Design the front half of a sealed case for cell and board, inside a prosthetic shin. Measure on the mid-plane, from where the line of the back plate's joint face meets the underside of the bridge above; the plate starts 0.3 mm lower.

- Joint outline 37.6 mm wide, 106 mm down, its lower corners rounded by 3 mm; squeezed gasket 1.3 mm.
- Cell 34 mm wide and 10 mm thick in the upper 55 mm; may swell by 1.5 mm.
- Board 2 to 3.2 mm ahead of the face. Four 2.2 mm screws, 13.5 mm to each side, 62.5 and 91 mm down, hold lid and board.
- The bridge above has two 4.2 mm holes, 4.5 mm deep, 6 mm to each side, 5.6 mm ahead, leaning 5 degrees back.
- Leads up to 1.6 mm leave below, 4.4 mm ahead of the face, 9.5 mm outward, 1.5 and 10.5 mm inward, and at the inner side, 2.8 mm ahead and 56.3 mm down.
- Beeper 10.2 mm inward, 71 mm down.
- The shin's rounded wall allows 13.5 mm of depth, 10 below 60 mm.
- Rain; 400 a year, no mould.

The depth follows the contents. Over the cell the room is 11.5 mm, which leaves the 1.5 mm for swelling; with a 1.3 mm wall the lid reaches 12.8 mm. Below the cell it steps back to 9 mm, because the shin's wall curves in there. Rounded front edges help it past the same curve.

The cell fills the upper half, so no screw can pass there. Two 4 mm pegs on the top edge, leaning 5 degrees like the bridge's holes, enter them and hold that end. The four screws sit round the board, in 5 mm posts that press the board down as the lid closes.

Notches 2.4 mm wide, open at the rim, let the leads lie in as the lid goes on, and sealant closes them. A 2.5 mm hole lets the beeper out, and gets a membrane over it. The screws' holes are 2.6 mm wide, which leaves 0.2 mm all round each screw, and under a dry head rain would creep through to the board. So each screw's head is bedded in the same sealant. It never sets, so the lid still unscrews for a new cell; the heads then get fresh sealant. Powder-printed PA12 makes all this without a mould.

CAD program (CadQuery, mm):

```python
"""Electronics lid. Closes the case on its gasket: four screws hold it through the posts that clamp the board, and two pegs in the bridge hold its top end.
The leads in its notches and the screws' heads are bedded in non-setting sealant, so that it unscrews when the cell is renewed."""

import cadquery as cq

FORE = (-1, 0, 0)
OUTWARD = (0, -1, 0)
SIDES = (-1, 1)
COVER_X = 13.6
COVER_LEAN = 5
COVER_HALF = 18.8
COVER_L = 106
COVER_R = 3
CELL_T = 10
CELL_SWELL = 1.5  # room for the pouch to grow
BAY_D = CELL_T + CELL_SWELL
LID_T, LID_TOP, LID_R, LID_LOW, LID_STEP = 1.3, -0.3, 4.3, 9, (-55.5, -60)
GASKET_SHUT = 1.3
PEG_D, PEG_X, PEG_Y, PEG_L = 4, 8, 6, 4  # on the lid's top; they stand in the bridge's underside
POST_D = 5
BEEPER = (-10.2, 9.3)
SOUND_HOLE_D = 2.5
BOARD_T = 1.2
BOARD_MID = -80.5
BOARD_LIFT = 2
BOARD_HOLES = [(side * 13.5, y) for y in (18, -10.5) for side in SIDES]
PLUG_Z = 2.4
NOTCH_W = 2.4
PLUGS = {"cell": (4, 1), "angle": (-6.5, 1), "gauges": (9.5, -1), "solenoid": (-1.5, -1), "charger": (-10.5, -1)}  # across the board, and at which end
ANGLE_LEAD_X, ANGLE_LEAD_Z = -2.8, -56.3
ON_BOARD = cq.Plane(origin=(-BOARD_LIFT - BOARD_T, 0, BOARD_MID), xDir=OUTWARD, normal=FORE)
LID_FACE = LID_LOW - BOARD_LIFT


def case_block(wall):
    """The case's outline on the back plate's face, or with wall one inside it, as a block through the lid."""
    half, top, end = COVER_HALF - wall, LID_TOP + 1 - wall, wall - COVER_L
    return (
        cq.Workplane("XY", origin=(0, 0, end))
        .box(40, 2 * half, top - end, centered=(True, True, False))
        .edges("|X and <Z")
        .fillet(COVER_R - wall)
    )


def lid_block(wall):
    """The lid's outside, or with wall the room in it; x = 0 is the back plate's face."""
    deep, low, half, top, end = wall - BAY_D - LID_T, wall - LID_LOW, COVER_HALF - wall, LID_TOP - wall, wall - COVER_L
    side = [(-GASKET_SHUT, top), (deep, top), (deep, LID_STEP[0] + 0.4 * wall), (low, LID_STEP[1] + 0.4 * wall), (low, end), (-GASKET_SHUT, end)]
    return (
        cq.Workplane("XZ")
        .polyline(side)
        .close()
        .extrude(half, both=True)
        .faces("|Y")
        .edges()
        .filter(lambda e: e.Center().x < low + 0.01)
        .fillet(LID_R - wall)
        .intersect(case_block(wall))
    )


peg = (
    cq.Workplane("XY", origin=(0, 0, -3))
    .circle(PEG_D / 2)
    .extrude(PEG_L + 3)
    .faces(">Z")
    .chamfer(1)
)

lid = lid_block(0)
for side in SIDES:
    place = cq.Location((0, 0, 0), (0, COVER_LEAN, 0)) * cq.Location((PEG_X - COVER_X, side * PEG_Y, 0))
    lid = lid.union(cq.Workplane(obj=peg.val().moved(place)))
lid = lid.cut(lid_block(LID_T))

plug_notches = (
    cq.Workplane("XY", origin=(0, 0, -COVER_L))
    .pushPoints([(0, -x) for x, end in PLUGS.values() if end < 0])
    .box(2 * (BOARD_LIFT + PLUG_Z) + NOTCH_W, NOTCH_W, 2 * LID_T + 1)
)
angle_notch = (
    cq.Workplane("XY", origin=(0, COVER_HALF, ANGLE_LEAD_Z))
    .box(NOTCH_W - 2 * ANGLE_LEAD_X, 2 * LID_T + 1, NOTCH_W)
)
lid = lid.cut(plug_notches).cut(angle_notch)

posts = (
    cq.Workplane(ON_BOARD)
    .pushPoints(BOARD_HOLES)
    .circle(POST_D / 2)
    .extrude(LID_FACE - BOARD_T - LID_T / 2)
)
screw_holes = cq.Workplane(ON_BOARD).pushPoints(BOARD_HOLES).circle(1.3).extrude(LID_LOW, both=True)
sound_hole = cq.Workplane(ON_BOARD).pushPoints([BEEPER]).circle(SOUND_HOLE_D / 2).extrude(LID_LOW, both=True)

result = lid.union(posts).cut(screw_holes).cut(sound_hole)
```
